- Earthed mount of an outdoor 35 kV fuse cutout. It ties the middle of the insulator to a cross-arm bracket.
- Datum: the insulator's axis at mid-length. A steel sleeve lies there, 40 mm outside and 60 mm long.
- Bracket: level flat, three M12 bolts in line at 24 mm pitch. Bolted down, the insulator must lean 18 degrees from vertical, upper end away from the bracket.
- Rubber will cover the first 50 mm from the axis. Sheds of 112 mm diameter have their rims 35 mm either side of the middle.
- Live arms stand 350 mm from the middle each way and reach 30 mm toward the bracket. Keep 320 mm of air to them.
- Loads, one at a time: a 300 N closing blow square to the axis, 296 mm above the middle; a 250 N lead pull along the axis, 9.5 mm to its far side.
- Rain, frost, sun. 3,000 a year.

The closing blow sizes this part. It bends the plate across the bolt hole nearest the insulator, where 40 mm of width less a 14 mm hole leaves 26 mm. At 8 mm thick that is 300 N × 303 mm / 277 mm³ = 328 MPa. S355 yields at 355 MPa, so it holds with little to spare; 6 mm plate would see over 580 MPa. The lead pull alone gives 250 × 83 / 277 = 75 MPa. Both at once could exceed yield.

Flat plate, laser-cut and bent once, needs no tooling at 3,000 a year. The 18 degree bend gives the lean while the bracket stays level. It sits 53 mm from the axis, just outside the rubber, with a 10 mm inside radius, more than one thickness.

The root is cut to a 20 mm radius so that it saddles the sleeve for welding. The first hole lies 74 mm from the axis, beyond the sheds' 56 mm radius. Zinc goes on after welding.

The part in OpenSCAD (millimetres):

```openscad
// Tongue, drawn with the insulator lying level: x runs along its axis toward the lower end, and the bracket is toward -z.

$fn = 96;

BARREL_D = 40;
TONGUE_W = 40;
TONGUE_T = 8;
TONGUE_R = 10;
TONGUE_KNEE = 53;
TONGUE_L = 90;
TILT = 18;
// for the M12 bolts of the cross-arm bracket
MOUNT_D = 14;
MOUNT_PITCH = 24;
MOUNT_END = 20;
SADDLE_Z = 10;

eps = 0.01;
BEND_STEPS = 12;

function polar(start, length, angle) = start + length * [cos(angle), sin(angle)];

// Side view of the bent sheet, with TONGUE_R inside the bend.
module section() {
    knee = [0, -TONGUE_KNEE];
    tip = polar(knee, TONGUE_L, TILT - 90);
    bend_r = TONGUE_R + TONGUE_T / 2;
    bend = knee + bend_r * [1, tan(TILT / 2)];

    polygon(concat(
        [[-TONGUE_T / 2, -SADDLE_Z]],
        [for (i = [0 : BEND_STEPS]) polar(bend, TONGUE_R + TONGUE_T, 180 + TILT * i / BEND_STEPS)],
        [polar(tip, -TONGUE_T / 2, TILT), polar(tip, TONGUE_T / 2, TILT)],
        [for (i = [BEND_STEPS : -1 : 0]) polar(bend, TONGUE_R, 180 + TILT * i / BEND_STEPS)],
        [[TONGUE_T / 2, -SADDLE_Z]]
    ));
}

// A round along x.
module barrel(d, x0, x1) {
    translate([x0, 0, 0])
        rotate([0, 90, 0])
            cylinder(d = d, h = x1 - x0);
}

module mount_holes() {
    translate([0, 0, -TONGUE_KNEE])
        rotate([0, 90 - TILT, 0])
            for (i = [0 : 2])
                translate([TONGUE_L - MOUNT_END - i * MOUNT_PITCH, 0, 0])
                    cylinder(d = MOUNT_D, h = TONGUE_T + 2 * eps, center = true);
}

module tongue() {
    difference() {
        rotate([90, 0, 0])
            linear_extrude(height = TONGUE_W, center = true)
                section();
        barrel(BARREL_D, -TONGUE_T, TONGUE_T);
        mount_holes();
    }
}

tongue();
```
